This housing links one driven tyre to an upright shaft, in rain and sawdust. Origin: the tyre's middle, z along its axle.

The axle runs in two sealed 15 x 32 x 9 bearings, at z 49–58 and 69–78. Its gear is 63.5 across, z 35–47. A pinion, 48 across and 12 wide, meshes at x 51.8, z 41; its axis leans 13° toward +y going up. It turns in a 24.04 mm sleeve, pressed in along that axis, which reaches from 6.3 above the mesh to a shoulder at 46. A 3 mm pin, 15 off the sleeve's axis toward the axle, clocks it. The sleeve's upper end is screwed into the frame and alone carries the housing. An M6 grease nipple feeds the sleeve 30 above the mesh, from +x. A flat cover shuts the underside at z 28.5 with M4 screws at (−19.5, ±33.8) and (82.3, 0).

The tyre pushes with 360 N and takes up to 13 N m. 1,200 a year.

The wheel overhangs, so the bearing seats decide. With 20 mm between bearings the push alone loads the near one with 360 x 73.5 / 20 = 1.3 kN and the far one with 1.0 kN. The drive adds to this: on a tyre 182 across, 13 N m is 143 N at the tread, square to the push, and 465 N at the gear's teeth. Push and tread together make √(360² + 143²) = 387 N, so the near bearing takes up to (387 x 73.5 + 465 x 32.5) / 20 = 2.2 kN. At worst its seat holds that, or 8 MPa on 32 x 9 mm, which is little for cast iron. Cast iron gives stiff seats and a good press fit for the sleeve, and sand casting allows a shape with two axes 13° apart for the price of a pattern.

The body is a bell, open below, with walls of about 4 to 5.5 mm. Its gear room has a radius of 33.5 mm, 1.7 more than the gear. The pinion's room has 25.5 mm and is 4 mm longer in y, because the pinion leans.

A boss above carries the bearings. A 28 mm bore between the seats leaves a shoulder for each outer ring; one bearing goes in from below and the other from above. The seats are 0.012 mm under size.

A core forms the inside. Outer walls have 1.2° of draft and outer machined faces 1.5 mm of stock; in the two rooms it is 2 to 2.5 mm. Milling takes three main directions: from below, from above and along the leaning sleeve.

CAD program (FreeCAD, mm):

```python
"""Wheel housing."""

import math
import FreeCAD as App
import Part
from FreeCAD import Vector

UP, DOWN = Vector(0, 0, 1), Vector(0, 0, -1)
WEST = Vector(-1, 0, 0)
PITCH = {3: 0.5, 4: 0.7, 5: 0.8, 6: 1, 8: 1.25, 10: 1.5, 12: 1.5, 14: 1.25}  # metric threads; M12 and M14 are fine


def sin(a):
    return math.sin(math.radians(a))


def cos(a):
    return math.cos(math.radians(a))


def tan(a):
    return math.tan(math.radians(a))


def polar(r, angle, about=(0, 0)):
    return about[0] + r * cos(angle), about[1] + r * sin(angle)


def heading(a, b):
    return math.degrees(math.atan2(b[1] - a[1], b[0] - a[0]))


def level(z, *points):
    return [Vector(p[0], p[1], z) for p in points]


def pitch_r(module, teeth, helix=0):
    return module * teeth / 2 / cos(helix)


DRAFT, STOCK = 1.2, 1.5  # of sand castings: degrees, and mm on machined faces
SNUG = 0.012
TILT = 13  # degrees between the axle and the pinion's axis
PINION, WHEEL_GEAR = (2, 22), (2, 29, TILT)  # module, teeth, helix
MESH_X, MESH_Z, SHOULDER = pitch_r(*PINION) + pitch_r(*WHEEL_GEAR), 41, 46
PINION_Z = (-6, 6)
AXLE_BEARINGS = (49, 69)
GREASE_Z, NIPPLE_SEAT = 30, 19  # grease goes from the nipple round the neck's groove to the journal, and on to the teeth
NECK_PIN = (3, 10)
NECK_PIN_R = 15
BELL_Z, BELL_TOP, BOSS_TOP = 28.5, 58, 82
BELL = [(0, 0, 38.5), (MESH_X, -3, 30), (MESH_X, 2, 30)]
BELL_SCREWS = [polar(39, 120), polar(39, 240), (MESH_X + 30.5, 0)]
BELL_ROOMS = [([(0, 0, 33.5)], AXLE_BEARINGS[0]), ([(MESH_X, -3, 25.5), (MESH_X, 1, 25.5)], 53.5)]  # for gear and pinion: outline, z of the floor
PINION_WAY = Vector(0, -sin(TILT), -cos(TILT))
NECK_MOUTH = Vector(MESH_X, SHOULDER * sin(TILT), MESH_Z + SHOULDER * cos(TILT))
NIPPLE_AT = Vector(MESH_X + NIPPLE_SEAT, GREASE_Z * sin(TILT), MESH_Z + GREASE_Z * cos(TILT))
NECK_PIN_AT = NECK_MOUTH - Vector(NECK_PIN_R, 0, 0)
# kind, diameter, depth, way, spots
WHEEL_HOUSING_HOLES = [
    ("through", 28, 33, UP, [Vector(0, 0, AXLE_BEARINGS[0])]),
    ("seat", 32 - SNUG, 9, UP, [Vector(0, 0, AXLE_BEARINGS[0])]),
    ("flat", 43, 12, DOWN, [Vector(0, 0, BOSS_TOP + 12)]),
    ("seat", 32 - SNUG, BOSS_TOP - AXLE_BEARINGS[1], DOWN, [Vector(0, 0, BOSS_TOP)]),
    ("tap", 4, 9, UP, level(BELL_Z, *BELL_SCREWS)),
    ("seat", 24, SHOULDER - PINION_Z[1], PINION_WAY, [NECK_MOUTH]),
    ("dowel", NECK_PIN[0], 5.5, PINION_WAY, [NECK_PIN_AT]),
    ("flat", 10, 3, WEST, [NIPPLE_AT + Vector(3, 0, 0)]),
    ("tap through", 6, 7.5, WEST, [NIPPLE_AT]),
]


def belt(circles, z, grow=0):
    """The outline of a belt laid round circles."""
    rings = [(Vector(x, y, z), r + grow) for x, y, r in circles]
    if len(rings) == 1:
        return Part.Wire([Part.makeCircle(rings[0][1], rings[0][0])])
    normals = [heading(p, q) - math.degrees(math.acos((r - s) / (q - p).Length)) for (p, r), (q, s) in zip(rings, rings[1:] + rings[:1])]
    edges = []
    for k, (p, r) in enumerate(rings):
        a, b, (q, s) = normals[k - 1], normals[k], rings[(k + 1) % len(rings)]
        start, middle, end = [Vector(*polar(r, t, p), z) for t in (a, a + (b - a) % 360 / 2, b)]
        edges.append(Part.Arc(start, middle, end).toShape())
        edges.append(Part.LineSegment(end, Vector(*polar(s, b, q), z)).toShape())
    return Part.Wire(edges)


def drafted(circles, wide, narrow, edge=0):
    """A cast body that tapers from z = wide to z = narrow, where its edge is rounded."""
    shrink = (narrow - wide) * tan(DRAFT)
    if len(circles) == 1:
        x, y, r = circles[0]
        body = Part.makeCone(r, r - shrink, narrow - wide, Vector(x, y, wide))
    else:
        body = Part.makeLoft([belt(circles, wide), belt(circles, narrow, -shrink)], True, True)
    far = [e for e in body.Edges if abs(e.CenterOfMass.z - narrow) < 1e-3]
    return body.makeFillet(edge, far) if edge else body


def prism(circles, z0, z1):
    return Part.Face(belt(circles, z0)).extrude(Vector(0, 0, z1 - z0))


def oblong(a, b, width, z):
    return belt([(*a, width / 2), (*b, width / 2)], z)


def hole_profile(kind, d, z):
    """A hole as its tools leave it, from the mouth at z = 0 inward."""
    core, further = {"tap": (d - PITCH.get(d, 1), 2 * PITCH.get(d, 1)), "dowel": (round(d - 0.2, 1), 1)}.get(kind, (0, 0))
    mouth = [(d + 1, 0), (d, 0.5)] if kind == "seat" else [(d, 0)]
    foot = [(core, z), (core, z + further)] if further else []
    return [(0, 0), *mouth, (d, z), *foot, (0, z + further + core / 2 / tan(70))]


def drill(part, holes):
    """Cuts sets of holes into a part."""
    for kind, d, depth, way, spots in holes:
        points = [Vector(p[0] / 2, 0, p[1]) for p in hole_profile(kind, d, depth)]
        section = Part.Face(Part.makePolygon(points + points[:1]))
        tool = section.revolve(Vector(0, 0, 0), Vector(0, 0, 1), 360)
        for spot in spots:
            place = App.Placement(spot, App.Rotation(Vector(0, 0, 1), way))
            part = part.cut(tool.transformed(place.toMatrix()))
    return part


def cast_wheel_housing():
    foot = BELL_Z - STOCK
    bell = drafted(BELL, foot, BELL_TOP, edge=5)
    # the screw bosses are turned so that their seams lie inside the bell
    screw_bosses = [drafted([(*p, 5.5)], foot, BELL_Z + 15, edge=2).rotated(Vector(*p, 0), Vector(0, 0, 1), turn)
                    for p, turn in zip(BELL_SCREWS, (300, 60, 180))]
    axle_boss = drafted([(0, 0, 21)], BELL_TOP - 6, BOSS_TOP + STOCK)
    neck = Part.makeLoft([oblong((MESH_X, y), (MESH_X, 10.5), d, z) for z, y, d in ((BELL_TOP - 6, 2, 41), (94, 9.5, 39))], True, True)
    rib = drafted([(8, 2, 8), (MESH_X, 9, 8)], BELL_TOP - 6, BOSS_TOP - 4, edge=2)
    casting = bell
    for body in [*screw_bosses, axle_boss, neck, rib]:
        casting = casting.fuse(body)
    return casting.removeSplitter()


housing = cast_wheel_housing()

# machined faces of the bell and the neck
housing = housing.cut(Part.makeBox(300, 300, 20, Vector(-150, -150, BELL_Z - 20)))
above_neck = Part.makeBox(300, 300, 50, Vector(-150, -150, 0))
above_neck.Placement = App.Placement(NECK_MOUTH, App.Rotation(Vector(1, 0, 0), -TILT)) * above_neck.Placement
housing = housing.cut(above_neck)

for room, floor in BELL_ROOMS:
    housing = housing.cut(prism(room, BELL_Z, floor))
housing = drill(housing, WHEEL_HOUSING_HOLES)

result = housing.removeSplitter()
Part.show(result)
```
